A carriage slides 120 mm along a beam, and this post on the beam stops it at both ends of its travel. The datum is the middle of the post's foot on the beam. Both stops act along the travel, 24 mm above the beam. On each side a stop bolt meets a hardened button (head 10 mm across, shank 6 x 9 mm) 13 mm to the front, and a shock absorber's plunger strikes 13 mm to the rear. Braking puts about 430 N on the post, and air pressure then holds up to 295 N on it. The carriage's underside passes 51.5 mm above the beam. The post is also the lifting point for the unit, about 50 kg, by an M10 eye bolt put down through the carriage, which is 18.5 mm thick, once the tool disc above it is off. Yearly number: 200.

The post is a piece of S235 flat bar, 20 x 40 mm, sawn 49 mm long and welded upright. That leaves 2.5 mm under the carriage.

Strength hardly matters: 430 N at 24 mm is 10.3 N m, and a section of 40 x 20² / 6 = 2,670 mm³ sees 4 MPa. The buttons set the thickness. Both press into one through hole from opposite sides, and two 9 mm shanks need 18 of the 20 mm. One hole also keeps the two stops in line. It is 5.98 mm for the 6 mm shanks and is reamed after welding, so that heat cannot loosen the fit.

The plungers strike the plain faces beside the buttons; a width of 40 mm leaves 7 mm outside each line. The M10 thread goes 16 mm down from the top, midway between the two lines. With the eye bolt in, the carriage cannot slide while the unit hangs. The eye bolt needs a shank 35 mm long: 21 mm pass the carriage and the gap under it, and 14 mm hold in the post. The usual M10 eye bolt has 17 mm and does not reach the thread.

The part in FreeCAD (millimetres):

```python
"""Stop post."""

from math import radians, tan

import FreeCAD as App
import Part
from FreeCAD import Vector

PITCH = {4: 0.7, 5: 0.8, 6: 1, 8: 1.25, 10: 1.5}
BEAM_TOP = 210
ROD_Z = 234
STOP_SPAN = 26
BUTTON_SHANK = 6
POST_T, POST_W, POST_H = 20, 40, 49
LIFT_THREAD = 16  # with the disc off, an M10 eye bolt through the carriage into the post locks the slide and lifts the unit
DOWEL_TIGHT = 0.02


def drilled_depth(size, thread):
    return thread + 3 * PITCH[size]


def blind_hole(d, depth, tapped=False):
    """What a drill, or a drill and a tap, take out below z = 0."""
    r, deep = ((d - PITCH[d]) / 2, drilled_depth(d, depth)) if tapped else (d / 2, depth)
    tip = r / tan(radians(59))
    hole = Part.makeCylinder(d / 2, depth, Vector(0, 0, -depth))
    drill = Part.makeCylinder(r, deep, Vector(0, 0, -deep))
    point = Part.makeCone(0, r, tip, Vector(0, 0, -deep - tip))
    return hole.multiFuse([drill, point]).removeSplitter()


post = Part.makeBox(POST_T, POST_W, POST_H, Vector(-POST_T / 2, -POST_W / 2, 0))
post = post.cut(Part.makeCylinder(
    (BUTTON_SHANK - DOWEL_TIGHT) / 2, POST_T,
    Vector(-POST_T / 2, -STOP_SPAN / 2, ROD_Z - BEAM_TOP), Vector(1, 0, 0)))
post = post.cut(blind_hole(10, LIFT_THREAD, tapped=True).translated(Vector(0, 0, POST_H)))

result = post
Part.show(result)
```
